A robot's foot hangs on its ankle by this part, which rests on three load cells with M6 threads. With the ankle's centre as datum, the cells' tops lie 48 mm down, at 50 mm forward and ±50 mm, and 84 mm back on the middle line; the joint's block, 28 mm long fore and aft with its washers, rolls on a 10 mm pin in needle bearings 14 mm across and 10 mm wide; and two push bars, 16 mm thick with washers, rock on 8 mm pins 30 mm long, 55 mm back and ±33 mm, level with the centre. Each bar pushes or pulls with up to 4.2 kN, and the front cells together push up with 2.5 kN. A sensor box sits on one M4 screw 56 mm forward, an angle sensor's arm is held by one M3 screw 25.5 mm below the roll pin's front end, and four are made yearly.

Every force of the ankle meets here, so I mill plate and lugs from one piece of 7075-T6 and need no joints between them. The lugs are left standing on an 8 mm plate, and their bores are cut from the ends in line.

Two lugs 28 mm apart hold the needle bearings. They are 10 mm thick, as wide as a bearing, and 26 mm across, which leaves 6 mm of wall. Chamfers at their tops guide the block in. Behind them, each push bar has a pair of cheeks with a 16.2 mm gap and 6.9 mm thickness. Their pressure on the pin is 4,200 / (2 × 8 × 6.9) = 38 MPa. Below the moving parts, all three pairs are solid, which stiffens them sideways.

The front cells act 26 mm ahead of the lugs and bend the plate with about 45 MPa, averaged over its width; close to the lugs it is more. It narrows from 140 mm in front to 120 mm behind.

CAD program (FreeCAD, mm):

```python
"""Ankle plate."""

import FreeCAD as App
import Part
from FreeCAD import Vector

ANKLE_HEIGHT = 80
CLEAR = {3: 3.4, 4: 4.5, 5: 5.5, 6: 6.6, 8: 9}
LEAD_IN = 0.4  # chamfer of seats, spigots and pins
TIGHT = 0.03
MOUTH = (1, 2)  # the first is the width and height of the chamfers at the lugs' tops; the second is not used here
TWIN_X = 33
CROSS_W = 26
WASHER_T = 1
ROLL_NEEDLE = (14, 10, 1.5, 18)
LUG_R, LUG_ROOT, HEEL_ROOT = 13, -21, -13  # below its root a pair of lugs is solid
LUG_FROM = CROSS_W / 2 + WASHER_T
LUG_TO = LUG_FROM + ROLL_NEEDLE[1]
HEEL = 55
BAR_PIN = 8
HEEL_R = 9
HEEL_GAP = 16.2
HEEL_SPAN = 30
POT_ARM = 25.5
PAD_T = 4
TREAD_T = 4
SOLE_T = 8
CELL_H = 16
ANKLE_PLATE_T = 8
SOLE_Z = -ANKLE_HEIGHT + PAD_T + TREAD_T
ANKLE_PLATE_Z = SOLE_Z + SOLE_T + CELL_H
ANKLE_PLATE = (-70, 102, 140, 120)  # front, back, and their widths
CELLS = [(-50, -50), (50, -50), (0, 84)]
FOOT_HUB_Y = -56
Y = Vector(0, 1, 0)
Z = Vector(0, 0, 1)
SIDES = (-1, 1)


def polygon(points):
    """A face with straight sides."""
    return Part.Face(Part.makePolygon([*points, points[0]]))


def both_sides(*corners):
    """The corners of a right half, followed by their mirror images."""
    return [*corners, *((-c[0], *c[1:]) for c in reversed(corners))]


def level(points, z):
    return [(x, y, z) for x, y in points]


def block(x, y, z):
    """A box between two values on each axis; one value is a width about the middle."""
    spans = [sorted(v) if isinstance(v, tuple) else (-v / 2, v / 2) for v in (x, y, z)]
    return Part.makeBox(*(b - a for a, b in spans), Vector(*(a for a, b in spans)))


def drill(shape, points, out, d, depth, lead=0):
    """Holes at points on a face that looks toward out."""
    for p in points:
        p = Vector(*p)
        shape = shape.cut(Part.makeCylinder(d / 2, depth, p - out * depth, out))
        if lead:
            shape = shape.cut(Part.makeCone(d / 2, d / 2 + lead, lead, p - out * lead, out))
    return shape


def seat(shape, points, out, d, depth):
    return drill(shape, points, out, d, depth, LEAD_IN)


def post(r, foot):
    """A round-topped post about the origin, standing at foot."""
    a, b, c, d = Vector(-r, 0, 0), Vector(-r, 0, foot), Vector(r, 0, foot), Vector(r, 0, 0)
    sides = Part.makePolygon([a, b, c, d])
    arc = Part.Arc(d, Vector(0, 0, r), a).toShape()
    return Part.Face(Part.Wire([*sides.Edges, arc]))


def fork_lugs(shape, foot, heel_foot, rise=0):
    """The roll pin's lugs and the push bars' cheeks, standing on the plate; the cheeks' bores lie higher than the roll pin by rise, which is 0 here."""
    solids = []
    for s in SIDES:
        lug = post(LUG_R, foot).translated(Vector(0, s * LUG_FROM, 0))
        solids.append(lug.extrude(Vector(0, s * (LUG_TO - LUG_FROM), 0)))
        for t in SIDES:
            cheek = post(HEEL_R, heel_foot - rise).translated(Vector(t * TWIN_X, HEEL + s * HEEL_GAP / 2, rise))
            solids.append(cheek.extrude(Vector(0, s * (HEEL_SPAN - HEEL_GAP) / 2, 0)))
        solids.append(block((s * TWIN_X - HEEL_R, s * TWIN_X + HEEL_R), (HEEL - HEEL_GAP / 2, HEEL + HEEL_GAP / 2), (heel_foot, HEEL_ROOT + rise)))
    if foot < LUG_ROOT:
        solids.append(block(2 * LUG_R, 2 * LUG_FROM, (foot, LUG_ROOT)))
    shape = shape.multiFuse(solids).removeSplitter()
    corners = both_sides((LUG_FROM, LUG_R - MOUTH[0]), (LUG_FROM + 2 * MOUTH[0], LUG_R + MOUTH[0]))
    lead_in = polygon([Vector(-LUG_R, y, z) for y, z in corners])
    shape = shape.cut(lead_in.extrude(Vector(2 * LUG_R, 0, 0)))
    shape = seat(shape, [(0, -LUG_TO, 0)], Y * -1, ROLL_NEEDLE[0] - TIGHT, 2 * LUG_TO)
    shape = seat(shape, [(s * TWIN_X, HEEL + HEEL_SPAN / 2, rise) for s in SIDES], Y, BAR_PIN - TIGHT, HEEL_SPAN)
    return drill(shape, [(0, -LUG_TO, -POT_ARM)], Y * -1, 3, 7)


front, back, wide, narrow = ANKLE_PLATE
top = ANKLE_PLATE_Z + ANKLE_PLATE_T
corners = both_sides((wide / 2, front), (narrow / 2, back))
plate = polygon([Vector(*p) for p in level(corners, ANKLE_PLATE_Z)]).extrude(Vector(0, 0, ANKLE_PLATE_T))
for y, r in ((front, 14), (back, 20)):
    corner = Vector(0, y, ANKLE_PLATE_Z + ANKLE_PLATE_T / 2)
    upright = [e for e in plate.Edges
               if abs(e.CenterOfMass.y - corner.y) < 0.001 and abs(e.CenterOfMass.z - corner.z) < 0.001]
    plate = plate.makeFillet(r, upright)
plate = fork_lugs(plate, top, top)
plate = drill(plate, level(CELLS, top), Z, CLEAR[6], ANKLE_PLATE_T)
plate = drill(plate, [(0, FOOT_HUB_Y, top)], Z, 4, ANKLE_PLATE_T)

result = plate
Part.show(result)
```
